This enclosure holds the 200 V switchgear of a workshop machine. It stands on a steel deck and opens to the left, toward the service door. Datum: the deck, at the middle of the box's rear plane; u along that plane, v toward the opening, w up; mm.

- Contents, mounted on the rear plane: a breaker 54 wide and 120 high with its feet, a starter 54 x 160, and a terminal strip 30 x 174. The deepest body is 76; a handle and a button stand out further, through the cover.
- Studs, welded to the rear plane: M4 x 10 for the breaker at u = 45, w = 192 and 298, for the starter at u = 45, w = 25 and 171, and for the strip at u = -35, w = 80 and 240; M6 x 12 for the box's earth wire at u = -70, w = 40.
- Deck: four M6 screws at u = ±88, v = 20 and 60.
- Cables: six M20 glands enter from above at v = 40, u = ±17, ±51 and ±85. Their nuts are 26 across flats.
- Cover: a flat sheet, held by four M6 screws from the open side at u = ±91, w = 40 and 280.
- Room: u from -155 to 115, between the front wall and a receiver.

Indoor dust and some vibration. We build 400 a year.

Six glands in a row set the length: the outer nuts reach u = ±100, so the box is 210 mm long. Breaker above starter takes 280 mm, so it is 320 mm high, with the strip beside them. A depth of 80 mm holds the 76 mm bodies on a 1.5 mm back and leaves 2.5 mm before the cover.

It is one DC01 sheet, 1.5 mm thick, laser cut and folded up on four sides. The corners are welded shut against dust, and the box is powder coated. Before that, the seven studs are welded to its back and their threads masked.

The two upright sides turn in by 25 mm. These lips carry 8.7 mm holes for pressed-in M6 nuts, so the cover's screws need no hand behind them. A 160 mm opening remains between the lips, enough to lift the units in and reach their terminals. The floor has four 7 mm holes for the deck screws, and the top six of 20.5 mm for the glands.

The model, in CadQuery:

```python
"""Electrical box, lying on its back: X = -u, Y = w - 160, Z = v.

The studs and the corner welds are left out.
"""

import cadquery as cq

SKIN = 1.5
FLANGE = 25
INSET = 14
CLINCH_D = 8.7
BOX_W, BOX_H, BOX_D = 210, 320, 80

BEND = 2 * SKIN  # outer radius of a fold
ON_FLOOR = (True, True, False)

# back and upright sides, with lips turned in at the opening
length = BOX_H - 2 * BEND
sides = (
    cq.Workplane("XY")
    .box(BOX_W, length, BOX_D, centered=ON_FLOOR)
    .edges("|Y")
    .fillet(BEND)
)
inside = (
    cq.Workplane("XY", origin=(0, 0, SKIN))
    .box(BOX_W - 2 * SKIN, length, BOX_D - 2 * SKIN, centered=ON_FLOOR)
    .edges("|Y")
    .fillet(SKIN)
)
opening = cq.Workplane("XY", origin=(0, 0, BOX_D / 2)).box(
    BOX_W - 2 * FLANGE, length, BOX_D, centered=ON_FLOOR
)
sides = sides.cut(inside).cut(opening)

# back again, with the plain ends: the box's floor and top
width = BOX_W - 2 * BEND
ends = (
    cq.Workplane("XY")
    .box(width, BOX_H, BOX_D, centered=ON_FLOOR)
    .edges("|X and <Z")
    .fillet(BEND)
)
inside = (
    cq.Workplane("XY", origin=(0, 0, SKIN))
    .box(width, BOX_H - 2 * SKIN, BOX_D, centered=ON_FLOOR)
    .edges("|X and <Z")
    .fillet(SKIN)
)
ends = ends.cut(inside)

# holes for the seats, the cover and the glands
box_seats = (
    cq.Workplane("XZ", origin=(0, 10 - BOX_H / 2, 40))
    .rarray(176, 40, 2, 2)
    .circle(7 / 2)
    .extrude(20)
)
cover_seats = (
    cq.Workplane("XY", origin=(0, 0, BOX_D - 10))
    .rarray(BOX_W - 2 * INSET, 240, 2, 2)
    .circle(CLINCH_D / 2)
    .extrude(20)
)
box_glands = (
    cq.Workplane("XZ", origin=(0, BOX_H / 2 + 10, BOX_D / 2))
    .rarray(34, 1, 6, 1)
    .circle(20.5 / 2)
    .extrude(20)
)

result = sides.union(ends).cut(box_seats).cut(cover_seats).cut(box_glands)
```
